A full wire reel hangs from an upright bracket on a robot's turret and sways each time the turret starts or stops. This part stiffens the bracket's corner.

- Bracket: 5 mm mild steel, bent square, with an inside bend radius of 6 mm.
- At the place for the stiffener, the foot runs 89 mm out from the upright's inner face, and the upright stands at least 146 mm above the foot's top.
- Along the bend, 19 mm are free between the foot's end and the nearest screw head.
- Load: about 17 kg, centred 75 mm beyond the upright's inner face, on the side away from the foot, and 143 mm above the foot.
- Painted together with the bracket; people reach past it to change reels.
- One for each robot, 400 a year.

The bracket is weak only across its sheet: 209 mm of 5 mm plate has a second moment of 2,200 mm⁴. A plate set on edge in the corner, 5 mm thick and with 75 mm standing on the foot, has 5 × 75³ / 12 = 176,000 mm⁴ there. So a plain web does the job, in the bracket's own S235, which welds to it without trouble.

It is 84 mm long and 138 mm high. That leaves 5 mm of foot and at least 8 mm of upright beyond its ends for the weld to run out. At 5 mm thick it also fits the 19 mm strip beside the screw head.

The inner corner is cut off by 9 mm, so it clears the 6 mm bend and the plate sits flat on both faces. Its tips are 10 mm wide instead of sharp, with 3 mm radii. It is cut by laser and tumbled, so no raw edge is left for hands.

The part in build123d (millimetres):

```python
"""Spool gusset."""

import math
from build123d import *

class Arcs(list):
    """An outline wrapped counter-clockwise round circles (x, y, r); a negative r is a hollow. Other outlines are corners (x, y, r)."""


def polar(r, angle, about=(0, 0)):
    return about[0] + r * math.cos(math.radians(angle)), about[1] + r * math.sin(math.radians(angle))


BRACKET_SHEET = 5
SPOOL_GUSSET = (84, 138, 10)
GUSSET_NOTCH = 9


def arcs(shape, inset=0, least=0):
    """The turns of an outline that is moved inward by inset, each as (start, middle, end, signed radius)."""
    if not isinstance(shape, Arcs) and sum(a[0] * b[1] - b[0] * a[1] for a, b in zip(shape, [*shape[1:], shape[0]])) < 0:
        shape = shape[::-1]
    outward = []
    for (x0, y0, r0), (x1, y1, r1) in zip(shape, [*shape[1:], shape[0]]):
        lean = (r0 - r1) / math.hypot(x1 - x0, y1 - y0) if isinstance(shape, Arcs) else 0
        outward.append(math.degrees(math.atan2(y1 - y0, x1 - x0) - math.acos(lean if abs(lean) < 1 - 1e-9 else round(lean))))
    turns = []
    for (x, y, r), before, after in zip(shape, [outward[-1], *outward], outward):
        if isinstance(shape, Arcs):
            centre, radius, sweep = (x, y), r - inset, (after - before) % math.copysign(360, r)
        else:
            sweep = (after - before + 180) % 360 - 180
            way = math.copysign(1, sweep)
            radius = way * max(r - way * inset, least) if r else 0
            centre = polar(-(inset + radius) / math.cos(math.radians(sweep / 2)), before + sweep / 2, (x, y))
        turns.append((*(polar(radius, before + sweep * part, centre) for part in (0, 0.5, 1)), radius))
    return turns


def outline(shape, plane=Plane.XY, inset=0):
    """The sketch of an outline on a plane."""
    turns, edges = arcs(shape, inset, 0.5), []
    for (start, middle, end, radius), following in zip(turns, [*turns[1:], turns[0]]):
        if radius:
            edges.append(Edge.make_three_point_arc(start, middle, end))
        if math.dist(end, following[0]) > 1e-5:
            edges.append(Edge.make_line(end, following[0]))
    return plane.location * Face(Wire(edges))


(length, height, tip), notch = SPOOL_GUSSET, GUSSET_NOTCH
with BuildPart() as part:
    extrude(outline([(-length, 0, 0), (-notch, 0, 0), (0, notch, 0), (0, height, 0), (-tip, height, 3), (-length, tip, 3)]), BRACKET_SHEET)

result = part.part
```
